We need 8,000 a year of the threaded socket that holds a 12 mm support rod on the plastic deck of a stirrer. The rod's foot is M10 x 1.5, 12 mm long, under a 12 mm shoulder; it is tightened with about 1 N m, removed often, and may be knocked with 7 N at 400 mm above the deck. The ABS housing offers a blind seat, 11.9 mm across at the deck and narrowing by half a degree a side to a step 17.7 mm down, with a 10.4 mm hole for 1.8 mm below that. When there is no rod, a rubber plug with a stem 10.5 mm across and 2.3 mm long must fit in the mouth, above the thread.

A thread cut in ABS would wear with repeated use, so I turn the socket in free-cutting brass, knurl it and melt it into the seat. Its 12 mm body has the seat's half-degree taper and a 0.4 mm chamfer to lead it in.

It is 18 mm long and rests on the step, so its face stands 0.3 mm above the deck. The rod's shoulder then tightens on brass, and the plastic isn't clamped. A knock of 7 N at 400 mm presses the seat with about 6 × 2860 / (12 × 17.7²) = 4.6 MPa, which ABS bears easily.

The mouth is counterbored 10.2 mm wide and 2.5 mm deep, which squeezes the plug's stem by 0.3 mm. Below it, 9.5 mm of the rod's thread engages. The wall at the counterbore is only 0.9 mm, but the boss backs it.

CAD program (build123d, mm):

```python
"""Rod insert. The origin is in the middle of its top face, 0.3 mm above the deck; the body reaches down from there."""

from math import radians, tan
from build123d import *

CORE_DRAFT = 0.5
ROD_THREAD = 10
INSERT_D = 12
INSERT_L = 18
CHAMFER = 0.4
ROD_HOLE = 10.2
ROD_HOLE_L = 2.5
CORE_LEAN = tan(radians(CORE_DRAFT))


def pin(d, length):
    """A tapered round body that stands on its end of diameter d; a negative length narrows it."""
    return Solid.make_cone(d / 2, d / 2 + length * CORE_LEAN, abs(length))


with BuildPart() as insert:
    add(Rot(180, 0, 0) * pin(INSERT_D, -INSERT_L))
    chamfer(insert.edges().sort_by(Axis.Z)[0], CHAMFER)
    CounterBoreHole(ROD_THREAD / 2, ROD_HOLE / 2, ROD_HOLE_L)

result = insert.part
```
